Under an exercise bike's saddle, an upper rail slides fore and aft on a fixed lower rail. This part closes each end of the fixed one, where thighs and hands brush past. Below the sliding face, the rail's end is part of a circle of radius 23 mm whose centre lies 3 mm below that face. An M4 hole, tapped 10 mm deep, sits in the end on the centre line, 16 mm below the face. The upper rail passes directly over the part, flush with the sliding face, and must never touch it. Sweat drips here. Each bike has two, so 6,000 are made a year.

Skin brushes against it, so I want a rounded end and no screw head standing out. It is a moulded ABS dome, 24 mm long, that carries on the rail's radius of 23 and turns in with a 15 mm round.

The top edge is critical. It starts 0.3 mm below the sliding face and falls away by 1°, so at the tip it is 0.7 mm clear. The screw alone can't keep that gap. Its 4.4 mm hole lets the cap rise by 0.2 mm, and only friction would keep it from turning about the screw, where 0.8° lifts one corner by 0.3 mm. So two flat pegs stand 4 mm out past the rim, 17 mm to either side of the centre line and 5 mm below the sliding face. They are 1.1 mm thick and 3.75 mm high at their ends. I've asked the rail's designer for two 4.2 mm holes to take them, drilled 5 mm deep in each end of the rail; without these the cap won't seat. The pegs have 0.11 mm of play upward, so a corner can lift by only 0.14 mm. Each runs on inside the dome, where a level rib ties it to the side wall. The rib lies along the peg's top, so that no trough holds sweat. With their draft, peg and rib grow to 1.5 mm at the dome's wall, thin enough to draw no sink.

The dome is hollow, open toward the rail and at the top, with walls of 2.4 to 2.5 mm. A column round the screw's hole, with a wall of 1.5 mm, takes the clamping force, and a rib of at most 1.5 mm ties it to the dome's wall. A solid block in the rib's place would make the plastic below the screw's head up to 5.8 mm thick, over twice the wall, so it would cool slowly and draw a sink into the skin. The thickest spot is about 3.4 mm, where the column runs into the dome just below the hole's mouth, so a faint sink may still show there. Without a drain, sweat that drips in at the top would stand against the rail's end. So the rim has a notch at the bottom on each side of the rib, 4 mm wide and cut 3 mm in from the rail, and the hollow's floor falls toward it. An M4 button screw sits at the bottom of this column on a 3 mm floor, sunk well inside the dome, and reaches 7 mm into the rail.

CAD program (CadQuery, mm):

```python
"""Lower rail cap. The origin lies on the sliding face at the rail's end; y points down, and z out along the rail."""

import math
import cadquery as cq

def tan(a): return math.tan(math.radians(a))


RAIL_R = 23
LOWER_AXIS = -3
LOWER_CAP = 24
LOWER_SCREW = -16
PEG_X = 17
PEG_Y = 5


def turned(y, *points):
    """A body of revolution about the line along z at this y, from (radius, z)."""
    return cq.Workplane("XZ", origin=(0, y, 0)).polyline(points).close().revolve(360, (0, 0, 0), (0, 1, 0))


def cap_dome(length, axis, inset):
    half = (
        cq.Sketch()
        .polygon([
            (0, -inset),
            (RAIL_R - inset, -inset),
            (RAIL_R - 1.5 - inset, length - inset),
            (0, length - inset),
            (0, -inset),
        ])
        .vertices(">XY")
        .fillet(15 - inset)
        .reset()
    )
    return cq.Workplane("XZ", origin=(0, axis, 0)).placeSketch(half).revolve(360, (0, 0, 0), (0, 1, 0))


CAP_FLAT = cq.Plane(origin=(0, 0.3, 0), xDir=(1, 0, 0), normal=(0, 1, -tan(1)))

length = LOWER_CAP
axis = -LOWER_AXIS
screw = -LOWER_SCREW

# the hollow leaves a screw boss, the rib that ties it to the wall, and a rib from each peg to the side wall
boss = turned(screw, (0, -3), (5.4, -3), (6, length), (0, length))
tie = cq.Workplane("XY", origin=(0, screw + 5, -3)).rect(1.2, 10).extrude(length + 3, taper=-0.5)
peg_ribs = (
    cq.Workplane("XY", origin=(0, PEG_Y - 1.4, -3))
    .pushPoints([(-PEG_X - 3, 0), (PEG_X + 3, 0)])
    .rect(6, 1.2)
    .extrude(length + 3, taper=-0.5)
)
hollow = cap_dome(length, axis, 2.4).cut(boss).cut(tie).cut(peg_ribs)

# the pegs enter holes in the rail's end, and run on inside until they end within the dome's wall
pegs = (
    cq.Workplane("XY", origin=(0, PEG_Y, -4))
    .pushPoints([(-PEG_X, 0), (PEG_X, 0)])
    .rect(1.1, 3.75)
    .extrude(22.5, taper=-0.5)
)

# sweat drains through a notch on each side of the boss's rib
notches = cq.Workplane("XY", origin=(0, 25, -1)).pushPoints([(-2.7, 0), (2.7, 0)]).rect(4, 6).extrude(4)

screw_hole = turned(screw, (0, -1), (2.2, -1), (2.2, 3), (4, 3), (4.5, length), (0, length))

cap = (
    cap_dome(length, axis, 0)
    .cut(hollow)
    .cut(screw_hole)
    .cut(notches)
    .intersect(cq.Workplane(CAP_FLAT).rect(120, 120).extrude(60))
    .union(pegs)
)

result = cap
```
